Twenty-four round fibre adapters are mounted on the front of a drawer, and this part holds them. The drawer is 404 mm wide and 34.5 high; its underside is the datum for heights, this part's front for depths. Each adapter needs a finished D hole, 9.7 across and 8.9 over the flat, and must not turn while its nut is tightened. The plugs are 10 across and are turned by fingers. Behind the face, splice trays reach 16.5 up, and the fibres have to pass over them. Below, a cord shelf is fixed by M3 screws at depth 9, 55 and 165 either side of centre, and hangs 20 N on them from 63 in front. There is free height from 2 below the datum to 36 above. Output is 3,000 drawers a year.

A 1 mm steel channel wraps the drawer's end, with a 15 mm rim over its top and a 22 mm foot under its floor. Both lap flat for spot welding, and together they are 36.5 high.

The ports sit in one row, 17.5 up, so that fibres leave 1 above the trays. A pitch of 16 leaves 6 between plugs for fingers, and, with the flats at the side, 6.9 of sheet between holes. Each hole is punched 9.9 across and 9.1 over its flat, which leaves 0.2 for powder coat; the flat takes the nut's torque.

The foot is longer than the rim because the shelf's screws pass through it at depth 9 and the shelf levers against what lies behind them. Its four holes are 3.4.

Turret punching in the flat, then two bends, needs no special die beyond the D punch.

CAD program (CadQuery, mm):

```python
"""Adapter face."""

import cadquery as cq

PAN_T, PAN_R = 1, 1  # drawer and its end walls
M3_CLEAR = 3.4
DRAWER_W = 404
DRAWER_H = 34.5
END_RIM = 15
FACE_FOOT = 22
PORTS, PORT_PITCH, PORT_Z = 24, 16, 17.5
PORT_D, PORT_FLAT = 9.9, 9.1  # D hole for ST and large-D FC adapters, 3/8 inch thread: 9.7 and 8.9 once coated
SHELF_SCREWS = [(x, 9) for x in (-165, -55, 55, 165)]


def end_wall(foot):
    """Channel that wraps an end of the drawer, over its rims and under its floor."""
    bend = PAN_T + PAN_R
    return (
        cq.Workplane("YZ")
        .moveTo(END_RIM, DRAWER_H + PAN_T)
        .lineTo(bend, DRAWER_H + PAN_T)
        .tangentArcPoint((0, DRAWER_H - PAN_R), relative=False)
        .lineTo(0, PAN_R)
        .tangentArcPoint((bend, -PAN_T), relative=False)
        .lineTo(foot, -PAN_T)
        .lineTo(foot, 0)
        .lineTo(bend, 0)
        .tangentArcPoint((PAN_T, PAN_R), relative=False)
        .lineTo(PAN_T, DRAWER_H - PAN_R)
        .tangentArcPoint((bend, DRAWER_H), relative=False)
        .lineTo(END_RIM, DRAWER_H)
        .close()
        .extrude(DRAWER_W / 2, both=True)
    )


port = (
    cq.Sketch()
    .circle(PORT_D / 2)
    .push([(PORT_D - PORT_FLAT, 0)])
    .rect(PORT_D, PORT_D, mode="i")
    .reset()
)
ports = (
    cq.Workplane("XZ", origin=(0, 0, PORT_Z))
    .rarray(PORT_PITCH, 1, PORTS, 1)
    .placeSketch(port)
    .extrude(-PAN_T)
)
screws = cq.Workplane("XY").pushPoints(SHELF_SCREWS).circle(M3_CLEAR / 2).extrude(-PAN_T)

result = end_wall(FACE_FOOT).cut(ports).cut(screws)
```
